Three of these gears circle between sun and ring in the first, fast stage of a small gearbox.

- Sun: 18 teeth, module 0.5, 20 degree pressure angle, hardened steel.
- Ring: 72 teeth, fixed, moulded in glass-filled nylon.
- Each gear turns on a hardened 4 mm dowel (m6), 11.25 mm from the sun's axis. The dowel stands 6.6 mm out of its carrier.
- Carrier face and thrust ring are 8.2 mm apart, and the gear must run freely between them.
- The sun takes up to 0.49 N m. It turns at 6,000 rpm as a rule and 19,300 rpm at most.
- Greased once, for life.
- 12,000 gears a year.

The tooth count follows from the neighbours: (72 − 18) / 2 = 27, so the gear is 14.5 mm across its tips. A width of 7.4 mm leaves 0.8 mm of end play in all.

Loads are small. Each mesh carries 490 / 4.5 / 3 = 36 N, and the dowel twice that, 73 N, which is about 3 MPa on the bore. Speed is the harder part: at 19,300 rpm on the sun the gear turns at about 10,300 rpm on its dowel, sliding at 2.2 m/s. That calls for a hard, smooth bore, so the gear is 16MnCr5, turned, hobbed and case-hardened, with the bore ground afterwards to 4.05 mm for a film of grease. A separate bush would only thin the gear.

The edges have 0.2 mm chamfers, so that no burr cuts into the nylon ring.

CAD program (build123d, mm):

```python
"""Input planet."""

import math
from functools import cache
from build123d import *

SLICE = 12.7
MODULE = 0.5
PRESSURE_ANGLE = 20
BACKLASH = 0.05
RING_TEETH = 72
SUN_TEETH = (24, 18)  # output stage 4:1, first stage 5:1
PLANET_TEETH = tuple((RING_TEETH - z) // 2 for z in SUN_TEETH)
GEAR_WIDTH = 7.4
GEAR_CHAMFER = 0.2
PLANET_BORE = 4.05


def polar(radius, angle):
    return radius * math.cos(math.radians(angle)), radius * math.sin(math.radians(angle))


def half_section(points):
    """The sketch, from (radius, z) points, that a round piece is revolved from."""
    with BuildSketch(Plane.XZ) as section:
        with BuildLine():
            Polyline(*points, close=True)
        make_face()
    return section.sketch


def ring_section(bore, outside, length, edge=0.0):
    """Half section of a sleeve on z = 0, its four edges broken."""
    a, b = bore / 2, outside / 2
    if not edge:
        return half_section([(a, 0), (b, 0), (b, length), (a, length)])
    return half_section([(a + edge, 0), (b - edge, 0), (b, edge), (b, length - edge), (b - edge, length), (a + edge, length), (a, length - edge), (a, edge)])


def gear_points(teeth, root, tip, thickness):
    """One flank of an involute tooth, from its foot to its tip, as (radius, degrees from the tooth's middle)."""
    pitch = MODULE * teeth / 2
    base = pitch * math.cos(math.radians(PRESSURE_ANGLE))

    def involute(r):
        return math.tan(math.acos(base / r)) - math.acos(base / r)

    start = max(base, root)
    return [(r, math.degrees(thickness / 2 / pitch + involute(pitch) - involute(r))) for r in (start, (start + tip) / 2, tip)]


@cache
def gear_outline(teeth, root, tip, thickness):
    """Involute teeth with round roots, the first on +x."""
    flank, step = gear_points(teeth, root, tip, thickness), 360 / teeth
    rising, falling = ([polar(r, hand * a) for r, a in flank] for hand in (-1, 1))
    with BuildLine() as tooth:
        ThreePointArc(*rising)
        ThreePointArc(rising[-1], polar(tip, 0), falling[-1])
        ThreePointArc(*falling)
        ThreePointArc(falling[0], polar(root, step / 2), polar(flank[0][0], step - flank[0][1]))
    return Face(Wire([edge.rotate(Axis.Z, k * step) for k in range(teeth) for edge in tooth.edges()]))


def spur_outline(teeth):
    return gear_outline(teeth, MODULE * (teeth / 2 - 1.25), MODULE * (teeth / 2 + 1), MODULE * math.pi / 2 - BACKLASH)


def gear_outside(teeth):
    return MODULE * (teeth + 2)


stage = 1

blank, teeth = ring_section(PLANET_BORE, gear_outside(PLANET_TEETH[stage]), GEAR_WIDTH, GEAR_CHAMFER), spur_outline(PLANET_TEETH[stage])
with BuildPart() as gear:
    revolve(blank, Axis.Z)
    extrude(teeth, amount=SLICE, both=True, mode=Mode.INTERSECT)

result = gear.part
```
